- Joins the free edges of two carriage walls, so that the ram's guides can't push them apart. Spreading force: about 400 N.
- Datum: centre of the face that meets the walls; x up along the ram, y across.
- Wall edges: 12 mm wide, from y = 56.5 to 68.5 on each side, with M5 threads at x = ±14, y = ±63.5. From x = 9 to 23 a lug under the bumper widens each edge inward to y = 47. One wall may sit 0.2 mm out of place and must not be pulled over.
- The ram slides past 1 mm above the datum face.
- The walls end at x = 23. A falling ram's bumpers land there, over y = 47 to 63 on each side, and also need this plate's edge under them. Its share is about 0.9 kN a side.
- A limit switch needs two M4 threads 16 mm apart at y = 52.
- 300 a year, indoors with oil mist.

A flat plate is enough: 46 × 137 × 6 mm, milled from 6061 flat bar and anodised. Nothing stands above the datum face, because the ram passes 1 mm away.

The four screw holes are 5.5 mm for M5, which lets the plate take a wall that sits 0.2 mm out.

Its upper edge is flush with the walls' ends, so the bumpers land on it too. Friction has to hold that load: two M5 screws a side at about 5 kN each and a friction of 0.15 hold 1.5 kN, against 0.9 kN.

A 22 × 90 mm window takes out about 30 g of 100 g. The two legs beside it are 12 mm wide, and 400 N over 144 mm² is only 3 MPa.

The model, in CadQuery:

```python
"""Tie plate."""

import cadquery as cq

M5_CLEAR = 5.5
M4 = 4
SIDES = (-1, 1)

PLATE_T = 10
INSIDE_R = 6.5  # milled inside corners
WALL_Y = 58.5  # the walls' inner faces, without the 2 mm seats raised on them
WALL_MID_Y, WALL_OUT_Y = WALL_Y + PLATE_T / 2, WALL_Y + PLATE_T
TIE_T = 6
TIE_W = 46
TIE_SCREWS = 28
TIE_WINDOW_W, TIE_WINDOW_L = 22, 90
SWITCH_HOLES, SWITCH_Y = 16, 52  # for the buyer's limit switch


def tie_window():
    return (
        cq.Workplane("XY")
        .rect(TIE_WINDOW_W, TIE_WINDOW_L)
        .extrude(-TIE_T)
        .edges("|Z")
        .fillet(INSIDE_R)
    )


plate = (
    cq.Workplane("XY")
    .rect(TIE_W, 2 * WALL_OUT_Y)
    .extrude(-TIE_T)
    .cut(tie_window())
    .faces(">Z")
    .workplane(origin=(0, 0, 0))
    # wall screws
    .rarray(TIE_SCREWS, 2 * WALL_MID_Y, 2, 2)
    .hole(M5_CLEAR)
    # limit switch, tapped
    .pushPoints([(s * SWITCH_HOLES / 2, SWITCH_Y) for s in SIDES])
    .hole(M4)
)

result = plate
```
